Pump suction inside our pool cleaner would draw gritty water up through a gear slot in its deck. Close that space off. Datum: deck surface z = 0, gears' middle plane x = 0, pinion axis y = 0, y rearward.

A kerb 4 mm high surrounds the slot: outside x -14.6 to 36.6, front at y = -24, corner radius 3. Its sides end at y = 42, and the deck is flat behind. Inside turn a pinion (tip radius 19) at y = 0, z = 33.9 and a gear (tip radius 22) at y = 21, z = 3.4; pins and screw heads reach z = 11.

The motor block, with a 31 mm boss round the pinion's shaft, comes down last and covers y -38 to 38. Its underside is at z = 55.6, but beyond x = 33 it drops to z = 8.6. Suction is at most 0.05 bar. No screws: there's no room for a driver. The part mustn't press on the block, which sets the gear mesh. 20,000 a year.

With no screws allowed, the guard is a hood caught between its neighbours. Its foot stands round the kerb with about 0.15 mm of room at the kerb's top, where the draft has taken 0.1 of the 0.25 mm drawn, and the block shuts it in from above. Its upper edges follow the block's shape 0.25 mm away, so it can't lift off and can't disturb the gear mesh either. Those gaps still add up to a quarter of the slot's area, so the guard doesn't keep all grit out. At 0.05 bar water passes them at about 1.9 m/s and so rises through the slot at nearly 0.5 m/s, while 0.5 mm sand sinks at only about 0.07 m/s. The lower gear itself fills nearly half the slot, so about 40% of the water that would rise without the guard, with its grit, still passes the gears: they wear more slowly, but they do wear. Run them in sandy water and measure their teeth before the guard's mould is ordered.

At 0.05 bar the largest wall, the closed side of about 65 x 55 mm, carries about 18 N. The front wall bends most, as its edge at the window is free: taken as a cantilever 50 mm long it sees about 9 MPa, and 2 mm of ABS is enough.

The rear wall leans forward at 45° above the lower gear, so that its top ends under the block and needs no roof. On the side where the block drops to z = 8.6, the block itself is the wall, and the guard has an upright window there. The hood pulls straight off its core; one slide forms the window.

The part in CadQuery (millimetres):

```python
"""Gear guard. It screens the wet gears and their slot from the pump's suction, so that less grit is drawn through them.
Its foot stands round the chassis' kerb, and the motor block shuts it in from above; the gaps leave a quarter of the slot's area.
It is drawn in its place in the robot: the deck's surface is at z = 102.4, the gears' middle plane at x = -26, the pinion's axis at y = 120."""

import math
import cadquery as cq

DRAFT = 1.0
WALL = 3.4  # shell, chassis, motor block
ROOT_R = 1.0  # inside corners of light walls and hubs; between main walls they have half the wall
DECK_Z = 99  # the chassis' underside over the rollers
BLOCK_Y = 120
KERB = (-40.6, 10.6, 96, 165)
GUARD_T = 2
GUARD_GAP = 0.25
BLOCK_X, BLOCK_HALF, BLOCK_R = 122, 38, 20
CASE_Z = 111
STEP_X = 7
STEP_Z = 158
JOINT_Z = 184


def tan(degrees):
    return math.tan(math.radians(degrees))


def prism(plan, r, start, end, inset=0.0):
    """A rounded box on the plan (x0, x1, y0, y1), moved inward by inset, from z = start to end; it narrows by DRAFT on the way."""
    x0, x1, y0, y1 = plan

    def section(z, inset):
        return (
            cq.Sketch()
            .rect(x1 - x0 - 2 * inset, y1 - y0 - 2 * inset)
            .vertices()
            .fillet(r - inset)
            .moved(cq.Location(cq.Vector((x0 + x1) / 2, (y0 + y1) / 2, z)))
        )

    narrow = inset + abs(end - start) * tan(DRAFT)
    return cq.Workplane("XY").placeSketch(section(start, inset), section(end, narrow)).loft(ruled=True)


def guard_body(inset=0.0):
    grow = GUARD_T + GUARD_GAP
    rear = KERB[3] + grow
    side = [(80, 90), (rear + 31, 90), (rear - 12, 133), (rear - 12.6, 170), (80, 170)]
    profile = cq.Workplane("YZ").polyline(side).close()
    if inset:
        profile = profile.offset2D(-inset, "intersection")
    body = prism(KERB, 3, DECK_Z + WALL - inset, 165, inset - grow)
    return body.intersect(profile.extrude(60, both=True))


def case_envelope(inset=0.0):
    block = (-BLOCK_X, BLOCK_X, BLOCK_Y - BLOCK_HALF, BLOCK_Y + BLOCK_HALF)
    tub = prism(block, BLOCK_R, JOINT_Z + inset, CASE_Z + inset, inset)
    corner = (STEP_X + inset, STEP_Z + inset)
    step = (
        cq.Workplane("XZ")
        .polyline([(STEP_X + inset + 1.2, 90), corner, (-140, STEP_Z + inset + 1.5), (-140, 90)])
        .close()
        .extrude(-200)
        .edges(cq.selectors.NearestToPointSelector((corner[0], 100, corner[1])))
        .fillet(2 + inset)
    )
    return tub.cut(step)


def is_rear_corner(edge):
    """The edges where the room's sloping and upper rear walls meet its sides and round corners."""
    c = edge.Center()
    return c.y > KERB[3] - 20 and 115 < c.z < STEP_Z and abs(c.x - (KERB[0] + KERB[1]) / 2) > 1


room = guard_body(GUARD_T).edges().filter(is_rear_corner).fillet(ROOT_R)

result = guard_body().cut(room).cut(case_envelope(-GUARD_GAP))
```
